Please design the return line from a mist chamber to the tank below it. Liquid is diluted hydrogen peroxide. Heights are from the chamber's inner floor.

The chamber has a radius of 94. A pump feeds its bath with 300 ml/min at intervals and normally stops at 37; if it fails to stop, the bath must not rise above 45. After a run the bath must drain to the tank within an hour, but that steady loss may take no more than a fifth of the pump's flow.

The line drops through rubber grommets for a 12 mm tube, one in the chamber's floor, with a lip 2 high, and one in the tank's roof at −67. The tank's floor is at −268. The lower end must stay under liquid, so that no mist blows down it. It takes a push-in valve with a 9.4 mm sleeve, 19.5 long overall.

Yearly need: 150.

One straight tube can be overflow, drain and valve seat together. PP withstands peroxide and comes as 12 mm tube with a 1.5 wall. Its 9 mm bore grips the 9.4 sleeve. It is sawn to length and drilled once.

The length is 296. The open top stands 40 above the chamber's floor, 3 over the normal level. At the pump's full flow the liquid stands about 2 above the rim, still under 45. The foot ends 12 above the tank's floor, so it stays submerged until the tank is almost empty.

A 1.5 mm weep hole, 3 above the floor, drains the bath. With the bath at 37 it lies under 34 mm of liquid and passes about 0.62 × 1.77 mm² × 0.82 m/s = 54 ml/min, less than a fifth of the pump's flow. The 0.94 litres above it run out in about 35 minutes, since the flow falls with the level.

The hole's lower edge is at 2.25, just over the grommet's lip. A film of about 2 mm therefore stays behind. Surface tension may hold back more: at a 1.5 mm hole that opens into air it can carry up to 4 × 0.073 N/m / (1000 kg/m³ × 9.81 m/s² × 0.0015 m) = 20 mm of liquid. So it is not yet shown that the bath drains; try it with a first tube before the others are drilled.

CAD program (OpenSCAD, mm):

```openscad
// Overflow pipe. It stands upright; the origin lies at its foot, 256 below the chamber's inner floor.

$fn = 96;
eps = 0.01;

BATH_DEPTH = 40;
OVERFLOW_D = 12;
OVERFLOW_L = 296;  // it ends under the liquid, so that no mist blows down it
WEEP_D = 1.5;
WEEP_Z = OVERFLOW_L - BATH_DEPTH + 3;  // passes 54 of the pump's 300 ml/min, and drains the bath into the tank in about 35 minutes after a run

PIPE_WALL = 1.5;

module pipe(length) {
    difference() {
        cylinder(d = OVERFLOW_D, h = length);
        translate([0, 0, -eps])
            cylinder(d = OVERFLOW_D - 2 * PIPE_WALL, h = length + 2 * eps);
    }
}

// The drill's room for the weep hole, through the front wall only.
module weep() {
    translate([0, -OVERFLOW_D / 2, WEEP_Z])
        rotate([90, 0, 0])
            translate([0, 0, -PIPE_WALL - 2])
                cylinder(d = WEEP_D, h = PIPE_WALL + 4);
}

difference() {
    pipe(OVERFLOW_L);
    weep();
}
```
